- Packs out the two rear castors of a 40 kg indoor robot, so that they reach the floor together with its driven tyres.
- Above it: a flat steel floor plate, underside 71 mm over the floor, with M5 threads on a 48 mm square.
- Below it: a castor 70 mm high with a 60 × 60 mm top plate and 6.2 mm holes on the same square.
- From the castor's middle, the tip of an M4 screw ends level with the floor plate's underside, 26 mm to the rear and 5 mm towards the robot's middle. It needs free room below it. The left and right castors are mirrored.
- If the robot leans back, the pair carries 400 N.
- Floors are wet-mopped. 240 a year.

The gap is 71 − 70 = 1 mm, so the shim is 1 mm S235 sheet, laser cut and zinc plated against mop water. One square plate replaces four loose washers: the fitter handles one piece per castor, and the castor's plate lies flat on it.

It copies the castor's 60 × 60 mm outline, with 5 mm corners. The four holes are 6.6 mm, wider than the castor's own 6.2, so the shim never decides where the castor sits.

One edge has a notch 18 mm wide and 8 mm deep. It leaves the M4 tip 1 mm of room above the castor's plate. The screw is 5 mm off centre to one side or the other, and the notch reaches 9 mm both ways, so the same shim fits left and right.

The model, in build123d:

```python
"""Castor shim."""

from build123d import *

def quad(x, y, x0=0, y0=0):
    return [(x0 + i * x, y0 + k * y) for i in (-1, 1) for k in (-1, 1)]


CLEAR = {2.2: 2.5, 2.5: 2.9, 2.9: 3.4, 3: 3.4, 4: 4.5, 5: 5.5, 6: 6.6}  # ISO 273, medium
BASE_Z = 71
CASTOR_BOLTS = 24
CASTOR_H = 70
CASTOR_SIZE = 60
SHIM_T = BASE_Z - CASTOR_H


def holes(points, d):
    """Round holes in the sketch at hand."""
    add([Face(Wire.make_circle(d / 2)).moved(Pos(*point)) for point in points], mode=Mode.SUBTRACT)


with BuildPart() as shim:
    with BuildSketch():
        RectangleRounded(CASTOR_SIZE, CASTOR_SIZE, 5)
        holes(quad(CASTOR_BOLTS, CASTOR_BOLTS), CLEAR[6])
        with Locations((0, CASTOR_SIZE / 2)):  # room for the tip of the M4 screw; +y is the robot's rear
            RectangleRounded(18, 16, 3, mode=Mode.SUBTRACT)
    extrude(amount=SHIM_T)

result = shim.part
```
